- Keeps seven motor leads in place as they pass a brake, and carries the socket in which they end.
- Datum: rear face of the brake's yoke z = 0, shaft axis; z rearwards, y up.
- Leads: three of 2.1, two of 1.5, two of 1.0. The two of 1.5 come up out of the brake from below, at z = −21.5.
- Yoke: 24 long, with a notch 19 wide, floor at y = 25.5, corner radii 3.2. Ahead of it a moving plate and a fixed one, reaching to z = −35, have notches 0.3 larger all round. Between these plates a disc of radius 23 turns with the shaft.
- Housing: bore radius 29.7 over the brake, but 29.03 over its last 2 mm; from z = −5 rearwards an opening 20 wide.
- Socket: 12.4 wide, 6 high, top at y = 27.7, from z = 6 to 16. Its plug is pushed in forwards.
- About 125 °C; live parts at 200 V.
- 5,000 a year.

Side by side the leads measure 3 × 2.1 + 2 × 1.5 + 2 × 1.0 = 11.3 mm. A channel 12.6 wide and 2.2 high therefore takes them in one layer. The socket is 12.4 wide; a channel just as wide would leave no play between two mouldings, and many pairs would not go together. The 0.2 more leaves 0.1 a side for the glue. The channel is open below, so the guide slides over leads already lying in the notch, and the brake's own two can come up into it.

Outside, the guide has the notch's shape under a roof of radius 29.3, which clears the housing's bore by 0.4; where that narrows to 29.03, the guide already lies in the opening. In the yoke's notch, 19 in 19 would leave no play either, so the guide is 0.3 narrower than the notch, which leaves 0.15 a side for the glue. The roof is 1.6 thick in the middle and 0.9 at the channel's edges. The guide runs from z = −33 to 12, so its sides keep the leads off those of the moving plate's notch.

Below, it does not shield them. The five leads from the motor cross the moving plate, whose floor lies only 0.3 under the yoke's, and the turning disc; with nothing between, a slack lead could chafe through on the plate's edges. So before the guide goes on, polyimide tape 12 wide and 0.06 thick is stuck along the undersides of these five, from z = −36 to −23. It ties them into one ribbon, and 2.1 + 0.06 = 2.16 mm still passes under 2.2.

Behind the yoke two heels reach 0.8 below the notch's floor. They stand on the yoke's rear face and take the push of the plug. Against its pull, the guide is glued into the yoke's notch and the socket into the channel.

One constant section with small heels suits moulding. Glass-filled, flame-retardant PBT stands the heat and insulates.

CAD program (FreeCAD, mm):

```python
"""Lead guide. It roofs the leads in the brake's notch and carries their socket; z points away from the shaft, and -y to the rear.

z = 0 is the shaft's axis, and y = 0 the guide's front end, 33 ahead of the yoke's rear face.
"""

import math

import FreeCAD as App
import Part
from FreeCAD import Vector

FLANGE_THICK = 9
HOUSING_AT, HOUSING_LENGTH = FLANGE_THICK, 106
REAR_AT = HOUSING_AT + HOUSING_LENGTH
BRAKE_SEAT = 32
BRAKE_D = 58
YOKE_LENGTH = 24
YOKE_AT = REAR_AT + BRAKE_SEAT - YOKE_LENGTH
NOTCH_WIDTH = 19
NOTCH_FLOOR = 25.5
NOTCH_ROUND = 3.2
GLUE_GAP = 0.15  # on each side of the guide, in the yoke's notch
GUIDE_D, GUIDE_AT, GUIDE_LENGTH, GUIDE_HEEL_WIDTH, GUIDE_HEEL = 58.6, 114, 45, 14.8, 0.8
CHANNEL_WIDTH, CHANNEL_HEIGHT = 12.6, 2.2  # for a socket 12.4 wide, and leads of 2.1 with 0.06 of tape under them


def guide_outline():
    """The shape of the notch in the brake's rim, narrower by the glue; it stands on the notch's floor."""
    x = NOTCH_WIDTH / 2 - GLUE_GAP
    top = NOTCH_FLOOR + BRAKE_D / 2
    round_x, round_z = x - NOTCH_ROUND, NOTCH_FLOOR + NOTCH_ROUND
    d = NOTCH_ROUND * math.sqrt(0.5)
    left_floor, right_floor = Vector(-round_x, 0, NOTCH_FLOOR), Vector(round_x, 0, NOTCH_FLOOR)
    left_side, right_side = Vector(-x, 0, round_z), Vector(x, 0, round_z)
    left_top, right_top = Vector(-x, 0, top), Vector(x, 0, top)
    outline = Part.Wire([
        Part.LineSegment(left_floor, right_floor).toShape(),
        Part.Arc(right_floor, Vector(round_x + d, 0, round_z - d), right_side).toShape(),
        Part.LineSegment(right_side, right_top).toShape(),
        Part.LineSegment(right_top, left_top).toShape(),
        Part.LineSegment(left_top, left_side).toShape(),
        Part.Arc(left_side, Vector(-round_x - d, 0, round_z - d), left_floor).toShape(),
    ])
    return Part.Face(outline)


heel_from = YOKE_AT + YOKE_LENGTH - GUIDE_AT
guide = guide_outline().extrude(Vector(0, -GUIDE_LENGTH, 0))
guide = guide.common(Part.makeCylinder(GUIDE_D / 2, GUIDE_LENGTH, Vector(0, 0, 0), Vector(0, -1, 0)))

# the heel stands on the yoke's rear face, and takes the plug's push
heel = Part.makeBox(GUIDE_HEEL_WIDTH, GUIDE_LENGTH - heel_from, 2 * GUIDE_HEEL,
                    Vector(-GUIDE_HEEL_WIDTH / 2, -GUIDE_LENGTH, NOTCH_FLOOR - GUIDE_HEEL))
guide = guide.fuse(heel).removeSplitter()

channel = Part.makeBox(CHANNEL_WIDTH, GUIDE_LENGTH, 2 * CHANNEL_HEIGHT,
                       Vector(-CHANNEL_WIDTH / 2, -GUIDE_LENGTH, NOTCH_FLOOR - CHANNEL_HEIGHT))
guide = guide.cut(channel).removeSplitter()

result = guide
Part.show(result)
```
